Two copper slip rings must be carried on a rotor shaft and insulated from it and from each other. Datum: the rear face of the shaft's 26 mm collar, where the unit stops.

- The rings are 23 outside, 19.5 inside and 8.1 wide, and start at 10.5 and 19.6.
- The shaft is 12.53 and finely knurled up to 15.5, then 12.4. A bearing begins at 33.
- Two copper strips, 3 x 0.6, on opposite sides, join the rings to solder ears at radius 22.5. They leave the unit at 3.5. One passes under the near ring with its inner face at radius 7.6.

The brushes drag with about 0.03 N·m and shed conducting dust, which must be kept from the ears. Temperature reaches 150 °C, speed 12,000 rpm. The rings are skimmed after fitting. We need 100,000 a year, able to stand 500 V to the shaft.

Phenolic, transfer moulded round the brazed rings and strips, insulates them and holds them in one step. As a thermoset it doesn't soften at 150 °C.

The bore is 12.5, a 0.03 press on the knurl. Heat can open it by more than that and free the knurl's crests, so they can't keep the drive alone. Behind them a 0.05 gap takes epoxy over 490 mm², which at 2 MPa holds about 1 kN against creeping off the collar. At radius 6.2 that is also 6 N·m of drive, far above the brushes' 0.03.

At least 1.3 of phenolic lies between the buried strip and the shaft. Between the rings the body rises 0.35 above their bores and locks both endwise, yet leaves a groove 1 wide and 1.4 deep. Eight lugs back the far ring's end.

A 37 mm cup with a 3 mm deep trough lies between brushes and ears, as a dust labyrinth. Small guards flank each ear. Two 1.6 mm holes remain where pins of the mould held the strips. The body ends at 31.5, clear of the bearing.

The part in FreeCAD (millimetres):

```python
"""Ring body. From the shaft's collar up: hub, dust cup, the seats of both rings, and the lugged rim that holds them.

z runs rearward; the collar's rear face, the brief's datum, is at z = 29.5.
"""

import FreeCAD as App
import Part
from FreeCAD import Vector
from math import radians, sin, sqrt, tan

bore_chamfer = 0.6
ring_bore_d = 12.5
collar_z = 29.5
ring_d, ring_w, ring_gap, ring_z = 23, 8.1, 1, 40
ring_in_d = 19.5
foot_r = 11
far_ring_z = ring_z + ring_w + ring_gap
rim_z, rim_h, rim_r = far_ring_z + ring_w, 2.8, 10.5
lugs, lug_w, lug_phase = 8, 4.4, -9
cup_r, cup_wall, cup_z, cup_floor_z, cup_top_z = 18.5, 2.2, 31.5, 34.5, 37.5
guard_w, guard_angle = 3, 15
pin_d, pin_r = 1.6, 13.2  # where a pin of the mould holds each terminal
groove_r, body_top_z, mouth_d, mouth_z = 10.1, 61, 14, 58
strip_w, strip_t, strip_bend, ear_z, ear_r, ear_h = 3, 0.6, 0.6, 33, 22.5, 2.4
buried_r, lap = 7.9, 5
strip_r = sqrt(ring_in_d**2 - strip_w**2) / 2 - strip_t / 2

ear = [(ear_r, ear_z + ear_h), (ear_r, ear_z)]
short_line = [*ear, (strip_r, ear_z), (strip_r, ring_z + lap)]
long_line = [*ear, (buried_r, ear_z), (buried_r, far_ring_z), (strip_r, far_ring_z + strip_r - buried_r), (strip_r, rim_z - 1)]

origin, z_axis = Vector(0, 0, 0), Vector(0, 0, 1)


def section(points):
    """A face in the XZ plane from its (r, z) corners."""
    return Part.Face(Part.makePolygon([Vector(r, 0, z) for r, z in [*points, points[0]]]))


def terminal(line):
    points = [Vector(r, 0, z) for r, z in line]
    bend_r = strip_bend + strip_t / 2
    edges = []
    start = points[0]
    for before, corner, after in zip(points, points[1:], points[2:]):
        back = (before - corner).normalize()
        ahead = (after - corner).normalize()
        half = back.getAngle(ahead) / 2
        bend_start = corner + back * (bend_r / tan(half))
        bend_middle = corner + (back + ahead).normalize() * (bend_r / sin(half) - bend_r)
        bend_end = corner + ahead * (bend_r / tan(half))
        edges.append(Part.LineSegment(start, bend_start).toShape())
        edges.append(Part.Arc(bend_start, bend_middle, bend_end).toShape())
        start = bend_end
    edges.append(Part.LineSegment(start, points[-1]).toShape())
    middle = Part.Wire(edges)
    profile = Part.makePlane(strip_t, strip_w, points[0] - Vector(strip_t / 2, strip_w / 2, 0)).OuterWire
    return middle.makePipeShell([profile], True, False)


def brazed(line, start):
    """A terminal with the braze that fills the gap to its ring, which begins at start."""
    braze = (
        section([(line[2][0], start), *[p for p in line if p[1] > start], (groove_r, line[-1][1]), (groove_r, start)])
        .translated(Vector(0, -strip_w / 2, 0))
        .extrude(Vector(0, strip_w, 0))
    )
    return terminal(line).fuse(braze)


stock = 0

bore_r, ring_r, ring_in_r, cup_in_r = ring_bore_d / 2, ring_d / 2, ring_in_d / 2, cup_r - cup_wall
body = section([
    (bore_r, collar_z + bore_chamfer), (bore_r + bore_chamfer, collar_z), (foot_r, collar_z),
    (foot_r + 0.1, cup_z), (cup_r - 0.05, cup_z), (cup_r, ear_z),
    (cup_r - 0.1, cup_top_z), (cup_in_r + 0.1, cup_top_z), (cup_in_r, cup_floor_z), (ring_r + 0.5, cup_floor_z),
    (ring_r + 0.3, ring_z), (ring_in_r, ring_z), (ring_in_r, ring_z + ring_w), (groove_r, ring_z + ring_w),
    (groove_r, far_ring_z), (ring_in_r, far_ring_z), (ring_in_r, rim_z), (rim_r + 0.1, rim_z), (rim_r, rim_z + rim_h),
    (rim_r - 1, rim_z + rim_h), (rim_r - 1.2, body_top_z), (mouth_d / 2, body_top_z), (mouth_d / 2 - 0.1, mouth_z), (bore_r, mouth_z),
]).revolve(origin, z_axis, 360)
top_edges = [e for e in body.Edges if e.BoundBox.ZMin > body_top_z - 0.01]
body = body.makeFillet(0.7, [max(top_edges, key=lambda e: e.Length)])

lug_r = ring_r + stock
lug_draft = rim_h * tan(radians(3))
lug_flanks = Part.Face(Part.makePolygon([
    Vector(ring_r - 3, y, z)
    for y, z in [
        (-lug_w / 2, rim_z),
        (lug_w / 2, rim_z),
        (lug_w / 2 - lug_draft, rim_z + rim_h),
        (-lug_w / 2 + lug_draft, rim_z + rim_h),
        (-lug_w / 2, rim_z),
    ]
])).extrude(Vector(lug_r - ring_r + 4, 0, 0))
# turned so that the cone's seam stays clear of the lug
lug_tip = Part.makeCone(lug_r, lug_r - lug_draft, rim_h, Vector(0, 0, rim_z)).rotated(origin, z_axis, 180)
lug = lug_flanks.common(lug_tip)
added = [lug.rotated(origin, z_axis, lug_phase + i * 360 / lugs) for i in range(lugs)]

for a in (-guard_angle, guard_angle):
    for x in (cup_r, -cup_r):
        guard = Part.makeBox(guard_w, guard_w, guard_w - 0.5, Vector(x - guard_w / 2, -guard_w / 2, ear_z))
        added.append(guard.rotated(origin, z_axis, a))
body = body.multiFuse(added).removeSplitter()

for x in (pin_r, -pin_r):
    body = body.cut(Part.makeCylinder(pin_d / 2, cup_top_z - ear_z, Vector(x, 0, ear_z)))
body = body.cut(brazed(short_line, ring_z))
body = body.cut(brazed(long_line, far_ring_z).rotated(origin, z_axis, 180))

result = body.removeSplitter()
Part.show(result)
```
